The front shell of a small nose camera that the user tilts by finger and that must then hold its aim in flight.
Datum: middle of the tilt axis; x along the axis, z toward the lens, mm.
- Saddles with 3.2 bores and inner faces at x ±10.55 carry it. An O-ring, 3 bore and 1.5 cord, goes on each side for friction, squeezed by a fifth.
- Range: 2° up to 90° down.
- The opening in the nose is 17.1 wide and reaches 6 above the axis.
- Camera module: 6.5 square, 2.6 thick, with a barrel 5.8 across and 2 long; it goes in from behind.
- A back shell closes it on the plane z 0, located by four 1.3 pegs at (±5.15, ±3.07) that reach z 1.2.
- Vibration and finger force only. 100,000 a year.

Tilting with friction asks for round trunnions and a flat face for each ring. I split the camera on its tilt axis but leave both trunnions whole on this piece, so they stay round and the joint with the back carries no load. Moulded in ABS, it parts through the trunnions.

The body is 16.4 x 11.4 mm, which leaves 0.35 mm each side in the nose opening, and 7 mm deep. Each trunnion has a 5.8 mm collar ending at x 9.35. The saddle is 1.2 mm further out, so the 1.5 mm cord is squeezed 20%.

Inside, the module seats at z 4.3 between two ribs that hold it square by its sides; their ends are chamfered to lead it in. The 1.15 mm wall leaves the corners free for the pegs. A dished bezel surrounds the lens.

The model, in CadQuery:

```python
"""Camera housing."""

import math
import cadquery as cq

WALL = 1.15
PLAY = 0.1
CAM_W = 16.4
CAM_H = 11.4
CAM_R = 5.2
CAM_DEPTH = 7
TRUNNION_D = 3
TRUNNION_X = 12.3
WASHER_D = 5.8
WASHER_X = 9.35
SENSOR_W = 6.5
BARREL_D = 5.8
SENSOR_SEAT = 4.3


def tan(degrees):
    return math.tan(math.radians(degrees))


def sensor_ribs(z0, z1):
    """Two ribs that hold a camera module square by its sides; their ends at z1 lead it in."""
    inner, way = SENSOR_W / 2 + 0.05, math.copysign(1, z1 - z0)
    rib = (
        cq.Workplane("XZ")
        .polyline([(inner, z0), (inner + WALL, z0), (inner + WALL, z1), (inner + 0.4, z1), (inner, z1 - way * 0.5)])
        .close()
        .extrude(2.4, both=True)
    )
    return rib.mirror("YZ", union=True)


def camera_section(inset=0.0):
    return cq.Sketch().rect(CAM_W - 2 * inset, CAM_H - 2 * inset).vertices().fillet(CAM_R - inset)


housing = (
    cq.Workplane("XY")
    .placeSketch(camera_section())
    .extrude(CAM_DEPTH, taper=0.8)
    .faces(">Z")
    .edges()
    .fillet(0.9)
)

# Trunnions, each with a flat collar for its friction ring
for d, x in ((TRUNNION_D, TRUNNION_X), (WASHER_D, WASHER_X)):
    housing = housing.union(cq.Workplane("YZ").circle(d / 2).extrude(x, both=True))

housing = housing.cut(
    cq.Workplane("XY", origin=(0, 0, -WASHER_D))
    .box(CAM_W + 2 * PLAY, 2 * WASHER_D, WASHER_D, centered=(True, True, False))
)
housing = housing.cut(
    cq.Workplane("XY").placeSketch(camera_section(WALL)).extrude(CAM_DEPTH - 1.6, taper=0.8)
)

# The module's seat and ribs
seat = (
    cq.Workplane("XY", origin=(0, 0, SENSOR_SEAT))
    .box(SENSOR_W + 0.6, CAM_H - 1.2, CAM_DEPTH - 1.6 - SENSOR_SEAT, centered=(True, True, False))
)
housing = housing.union(seat).union(sensor_ribs(CAM_DEPTH - 1.6, SENSOR_SEAT - 1.6))

# Dished bezel round the lens
bezel = (
    cq.Workplane("XZ")
    .polyline([
        (0, SENSOR_SEAT),
        (BARREL_D / 2 + PLAY, SENSOR_SEAT),
        (BARREL_D / 2 + PLAY, CAM_DEPTH - 0.7),
        (7.6 / 2 - 0.4 * tan(55), CAM_DEPTH - 0.7),
        (7.6 / 2, CAM_DEPTH - 0.3),
        (9.2 / 2 - 0.3 * tan(30), CAM_DEPTH - 0.3),
        (9.2 / 2, CAM_DEPTH),
        (0, CAM_DEPTH),
    ])
    .close()
    .revolve(360, (0, 0, 0), (0, 1, 0))
)

result = housing.cut(bezel)
```
